Cover the scanner on the back of a robotic mower without getting in its way. Coordinates: x from the centreline, y from the nose, z from the ground.

The scanner's body is 72 mm in diameter, centred at (0, 533), and ends at z 306. Its 62 mm dome rises from there to 335 and looks out level all round, so nothing may stand above z 312. A flat trim ring, 65 inside and 82 outside, will be glued round the dome.

The cover stands on the mower's top panel, which climbs from z 285 at y 452 to 294 at its rear edge, y 660. A rain sensor occupies the panel up to y 438. Four 2.9 mm screws come up through sunk seats at (±46, 497, 286.1) and (±28, 616, 291.5). It sits in full sun, and hedges brush against it. 60,000 a year.

The cover is a moulded ASA hood, since ASA holds its colour and toughness in sunlight.

Its flat roof lies at z 310. With a wall of 3 mm, that leaves 1 mm over the scanner's body and keeps the roof below the line of sight. A 65 mm hole gives the dome 1.5 mm all round. At the scanner the roof is wide enough to carry the whole 82 mm ring.

The sides lean in strongly toward the roof, so branches slide off and the mould opens freely. The foot follows the panel's curve 0.2 mm above it, and the load rests on four cored bosses in the sunk seats. Screws from below leave nothing visible on top.

The front is a hollow ramp with 15 blind slots at a 7.3 mm pitch. They are 2.2 mm deep, so the wall behind the ramp is thickened to 3.6. At the foot of the ramp there is no room for that wall, as the underside follows the panel: from y 457, the middle slots would have only 0.3 mm of plastic under them, too thin to mould soundly. So the slots start at y 460.5, which leaves 1.4 mm.

The model, in build123d:

```python
"""Cowl."""

from math import atan2, copysign, cos, radians, sin, tan
from build123d import *

DRAFT, FINE_DRAFT = 1, 0.6
THIN = 3
SMALL = (6.4, 2.32, 3.2)
PANEL_Y, PANEL_Z, PANEL_RISE, PANEL_BOW, PANEL_CROWN = 48, 232, 0.19, 0.000145, 2
FACET_X, FACET_TAPER, FACET_FALL, FACET_TWIST = 106, 0.075, 0.31, 0.00044
COWL, COWL_Z = [(76, 420, 22), (66, 521, 1500), (52, 658, 44)], [(0.6, 276), (0, 289), (-2.5, 298.5), (-9, 306), (-18, 310)]
COWL_FRONT, RAMP, RAMP_R, RAMP_SLOTS, RAMP_PITCH = 452.5, (444, 323), 37, 15, 7.3
SLOT_END, RAMP_GROOVES, RAMP_PIP = 477.3, [(58.4, 474), (65.7, 470)], 475.5  # x and rear end of the fine grooves
COWL_SCREWS = [(46, 497), (28, 616)]
LIDAR = (0, 533)
RING_R = (32.5, 41)
ADD = Mode.ADD
CUT = Mode.SUBTRACT


def slope(height, angle=DRAFT):
    return abs(height) * tan(radians(angle))


def polar(radius, angle, centre=(0, 0)):
    return centre[0] + radius * cos(radians(angle)), centre[1] + radius * sin(radians(angle))


def both(places):
    """Each spot and its twin across the centre plane."""
    return [(side * s[0], *s[1:]) for s in places for side in (1, -1) if s[0] or side > 0]


def whole(half):
    """A symmetric outline from the corners of its left half, front to rear."""
    return [*half, *[(-c[0], *c[1:]) for c in reversed(half) if c[0]]]


def oblong(x0, x1, y0, y1, r):
    return [(x0, y0, r), (x1, y0, r), (x1, y1, r), (x0, y1, r)]


def outline(corners, grow=0.0, z=0.0):
    """A sketch from corners (x, y, radius), offset outward by grow, at height z."""
    if sum(a[0] * b[1] - b[0] * a[1] for a, b in zip(corners, [*corners[1:], corners[0]])) < 0:
        corners = corners[::-1]
    points, arcs = [Vector(c[0], c[1], z) for c in corners], []
    for k, c in enumerate(corners):
        come, go = (points[k] - points[k - 1]).normalized(), (points[(k + 1) % len(points)] - points[k]).normalized()
        turn = atan2(come.cross(go).Z, come.dot(go))
        out = Vector(come.Y + go.Y, -come.X - go.X).normalized()
        tip = points[k] + out * (grow / cos(turn / 2))
        r = max(c[2] + copysign(1, turn) * grow, 0.2) if len(c) > 2 and c[2] else 0
        reach, sag = r * abs(tan(turn / 2)), copysign(r * (1 / cos(turn / 2) - 1), turn)
        arcs.append((tip - come * reach, tip - out * sag, tip + go * reach) if r else (tip,))
    edges = []
    for arc, after in zip(arcs, [*arcs[1:], arcs[0]]):
        edges += [Edge.make_three_point_arc(*arc)] if len(arc) == 3 else []
        edges.append(Edge.make_line(arc[-1], after[0]))
    return Face(Wire(edges))


def drafted(corners, z0, z1, grow=0.0, angle=DRAFT):
    """The outline drawn from z0 to z1, leaning in by the draft."""
    return Solid.make_loft([outline(corners, g, z).outer_wire() for g, z in ((grow, z0), (grow - slope(z1 - z0, angle), z1))], ruled=True)


def across(corners, x0, x1, grow=0.0):
    """A side view (y, z) drawn straight from x0 to x1."""
    return Solid.extrude(Plane.YZ.offset(x0) * outline(corners, grow), (x1 - x0, 0, 0))


def turned(*profile):
    """A profile of (radius, z) revolved about z."""
    return Solid.revolve(Face(Wire.make_polygon([(r, 0, z) for r, z in profile])), 360, Axis.Z)


def peg(d, z0, z1, angle=DRAFT):
    """A round boss or core pin: d across at z0, drafted toward z1."""
    return turned((0, z0), (d / 2, z0), (d / 2 - slope(z1 - z0, angle), z1), (0, z1))


def rod(d, z0, z1):
    return peg(d, z0, z1, 0)


def at(shape, places):
    return [shape.moved(s if isinstance(s, Location) else Pos(*s[:2])) for s in places]


def put(shape, places, mode=ADD):
    """The same feature at each spot."""
    add(at(shape, places), mode=mode)


def boss(size, face, root):
    """A cored screw boss from its face to its root in a wall."""
    d, pilot, _ = size
    lean = slope(root - face, FINE_DRAFT)
    return turned((pilot / 2, face), (d / 2, face), (d / 2 + lean, root), (pilot / 2 - lean, root))


def row(count, pitch):
    return [(k - (count - 1) / 2) * pitch for k in range(count)]


def wall_at(part, x, y, depth=0.5):
    """The plane inside the topmost wall of a part over (x, y); depth 0 is its outer face, 1 its inner."""
    hits = sorted(part.find_intersection_points(Axis((x, y, 0), (0, 0, 1))), key=lambda h: -h[0].Z)
    return Plane(hits[0][0] + (hits[1][0] - hits[0][0]) * depth, z_dir=hits[0][1] * copysign(1, hits[0][1].Z))


def up_to(shape, plane):
    return shape.split(plane, Keep.BOTTOM)


def top_z(x, y):
    """Height of the top panel's outer face."""
    run = y - PANEL_Y
    ridge, crease = PANEL_Z + PANEL_RISE * run - PANEL_BOW * run ** 2, FACET_X - FACET_TAPER * run
    return ridge - PANEL_CROWN * min(abs(x) / crease, 1) ** 2 - (FACET_FALL - FACET_TWIST * run) * max(abs(x) - crease, 0)


def under_top(drop, width=200):
    """All that lies under the top panel's outer face, lowered by drop."""
    sections = []
    for y in (0, 175, 350, 525, 700):
        crease = FACET_X - FACET_TAPER * (y - PANEL_Y)
        a, b, c, d, e = [(x, y, top_z(x, y) - drop) for x in (-width, -crease, 0, crease, width)]
        sections.append(Wire([Edge.make_three_point_arc(b, c, d), *Wire.make_polygon([d, e, (width, y, 100), (-width, y, 100), a, b], close=False).edges()]))
    return Solid.make_loft(sections)


def cowl_seat(x, y):
    return round(top_z(x, y) - 1.2, 1)


def cowl_ramp(depth):
    """The room in front of the cowl's hollow ramp."""
    curve = Edge.make_spline([Vector(-100, *polar(RAMP_R + depth, angle, RAMP)) for angle in range(-100, 1, 20)])
    return Solid.extrude(Face(Wire([curve, *Wire.make_polygon([curve @ 1, (-100, 420, RAMP[1]), curve @ 0], close=False).edges()])), (200, 0, 0))


def cowl_body(wall=0.0):
    levels = [(grow - wall * (1 if z < 300 else 0.6 if z < 308 else 0.1), z - wall * (0 if z < 295 else 0.3 if z < 300 else 0.8 if z < 308 else 1)) for grow, z in COWL_Z]
    body = Solid.make_loft([outline(whole(COWL), grow, z - bool(wall) * (k == 0)).outer_wire() for k, (grow, z) in enumerate(levels)])
    return body.cut(cowl_ramp(wall * 1.2), across([(400, 260), (COWL_FRONT - 1 + wall, 260), (COWL_FRONT + 1 + wall, 320), (400, 320)], -101, 101))


with BuildPart() as cowl:
    add(cowl_body())
    add([cowl_body(THIN), under_top(-0.2)], mode=CUT)
    for x in row(RAMP_SLOTS, RAMP_PITCH):
        end = SLOT_END - 2.5 * (x / 51) ** 4
        slot = drafted(oblong(x - 1.3, x + 1.3, COWL_FRONT + 8, end, 0), 280, 320, 0, -DRAFT)  # farther forward the wall under it would be too thin
        add(cowl_ramp(2.2) & (slot if x else slot.cut(peg(4.6, 279, 321).moved(Pos(0, RAMP_PIP)))), mode=CUT)  # the middle slot is bridged by a pip
    add([cowl_ramp(0.5) & drafted(oblong(x - 0.3, x + 0.3, COWL_FRONT + 3, end, 0), 280, 320, 0, -DRAFT) for x, end in both(RAMP_GROOVES)], mode=CUT)
    add(cowl_ramp(1.5) & peg(1.6, 295, 320, -DRAFT).moved(Pos(0, RAMP_PIP)), mode=CUT)
    roofs = [(x, y, wall_at(cowl.part, x, y)) for x, y in both(COWL_SCREWS)]
    add([up_to(boss(SMALL, cowl_seat(x, y), 315).moved(Pos(x, y)), roof) for x, y, roof in roofs])
    put(rod(2 * RING_R[0], 304, 315), [LIDAR], CUT)

result = cowl.part
```
